A 120 g fan turning at 200 revolutions a second has to hang between two plastic shells without touching either. Six of these do it, one at each of three corners on both flanges, so we need 1,200,000 a year.

Measure from the shell's seat. The fan's flange begins 1.2 mm away and is 3.5 mm thick, with a 4.3 mm hole. A 2.5 mm peg on the shell stands 3.7 mm high in the middle of that hole. One shell has its seat in a recess of 6.9 mm.

The set should ring well below 200 Hz along the fan's axis, and each piece should press on its shell with a few newtons. It must stay in the flange by itself until the shells close. The air is at 40 °C or a little more.

Silicone of 30 Shore A is soft enough and keeps its spring in warm air. It is compression moulded, parted at the back of the pad.

The pad is 6.3 mm across and 1.5 mm thick, so the 1.2 mm gap squeezes it by 0.3 mm. It bears on the flange over a ring of π/4 × (6.3² - 4.3²) = 16.6 mm². With a modulus near 1 MPa that gives 11 N/mm, or about 3 N. Six of them under 120 g ring at about 118 Hz.

A 3.8 mm sleeve reaches 3.4 mm into the flange's hole and keeps the peg off its wall. Only three small ribs on it touch the hole. They stand 0.1 mm over its diameter, which holds the piece in place during assembly.

The blind hole is 2.4 mm, tight on the peg, and 4.3 mm deep, so the peg does not reach its end.

CAD program (FreeCAD, mm):

```python
"""Isolator."""

import FreeCAD as App
import Part
from FreeCAD import Vector

PAD_D = 6.3
PAD_T = 1.5
SQUEEZE = 0.3
PEG_D = 2.5
PEG_H = 2.5
SLEEVE_D, SLEEVE_H, SLEEVE_RIBS, SLEEVE_RIB, SLEEVE_TIGHT = 3.8, 3.4, 3, 1, 0.1
HOLE_D = 4.3

pad = Part.makeCylinder(PAD_D / 2, PAD_T)
sleeve = Part.makeCylinder(SLEEVE_D / 2, PAD_T + SLEEVE_H)
# only the ribs touch the fan's hole
rib = Part.makeCylinder(
    SLEEVE_RIB / 2,
    PAD_T + SLEEVE_H,
    Vector(-(HOLE_D + SLEEVE_TIGHT - SLEEVE_RIB) / 2, 0, 0),
)
ribs = [
    rib.rotated(Vector(0, 0, 0), Vector(0, 0, 1), 180 + i * 360 / SLEEVE_RIBS)
    for i in range(SLEEVE_RIBS)
]
peg_hole = Part.makeCylinder((PEG_D - SLEEVE_TIGHT) / 2, PAD_T + PEG_H + SQUEEZE)

result = pad.multiFuse([sleeve] + ribs).removeSplitter().cut(peg_hole)
Part.show(result)
```
